This shelf divides a garment cabinet, 1,000 a year, and what lies under it should stay visible from above. It rests on nine small supports at x = 0 and ±266, y = 0 and ±450 mm from the cabinet's centre, each 14 mm wide and 30 mm long, with a 4.2 mm screw from above. The rails under them lie 6 mm lower. Corner posts stand at x = ±266, y = ±526, with glazing channels that reach 30 mm from their axes. Glazing bars close the ends at y = ±522.7. The aluminium frame is 560 mm wide outside. Garments spread 20 kg over the shelf, and indoor temperature may change by 20 degrees.

Clear acrylic lets light and view through, and a laser cuts outline and holes in one go and leaves a clear edge. I take a 5 mm sheet, 560 mm wide and 1,036 mm long, so its ends stop 4.7 mm short of the glazing bars. The corners are notched to 31 mm from each post's axis, which clears the channels by 1 mm. The notches' corners are rounded by 2 mm, because acrylic cracks from sharp ones.

20 kg over this area is about 340 Pa, and the sheet's own 3.4 kg adds about 60 Pa. Taken as a strip over two spans of 450 mm, the sheet sags about 2.8 mm and sees some 2.4 MPa. But the supports are small, so over the middle one the stress gathers to about 6 MPa, and to more at the edge of its hole; acrylic breaks at some 70 MPa, but under a lasting load it can craze from about 10 MPa, and the hole's edge, at up to twice the 6 MPa, may reach that. So the sheet is cast acrylic, annealed after cutting to rid the edges of the laser's own stress. A shelf left for some weeks under its 20 kg must still show that the middle hole stays free of crazes; if it doesn't, the sheet must be thicker. The sheet will creep further with time, and the rails 6 mm below the supports' tops then catch it.

Acrylic grows by about 0.07 mm per metre and degree. The corner screws stand 523 mm from the middle one, and over 20 degrees the sheet grows 0.73 mm there. The aluminium frame grows 0.24 mm with it, which leaves 0.49 mm, so the holes are 5.5 mm for the 4.2 mm screws, which gives 0.65 mm each way.

CAD program (build123d, mm):

```python
"""Middle shelf."""

from build123d import *

POST_X = 266
POST_Y = 526
TUBE_R = 14
SADDLE_Y = (-450, 0, 450)
SHELF_T = 5
CHANNEL_TOP = 30
SILL_PILOT = 2.3
ENDS = (-1, 1)
CUT = Mode.SUBTRACT


def corners(wide, long, about=(0, 0)):
    return [(about[0] + i * wide / 2, about[1] + j * long / 2) for j in ENDS for i in ENDS]


def rounds(spots, d, mode=CUT):
    with Locations(*spots):
        Circle(d / 2, mode=mode)


SHELF_SCREWS = [(x, y) for x in (POST_X, -POST_X, 0) for y in SADDLE_Y]
half_length = POST_Y - 8
notch = CHANNEL_TOP + 1
screws = SHELF_SCREWS
pilots = ()

with BuildPart() as board:
    with BuildSketch() as flat:
        Rectangle(2 * (POST_X + TUBE_R), 2 * half_length)
        if notch:
            with Locations(*corners(2 * POST_X, 2 * POST_Y)):
                Rectangle(2 * notch, 2 * notch, mode=CUT)
        fillet(flat.vertices(), 2)
        rounds(screws, 5.5)
        if pilots:
            rounds(pilots, SILL_PILOT)
    extrude(amount=SHELF_T)

result = board.part
```
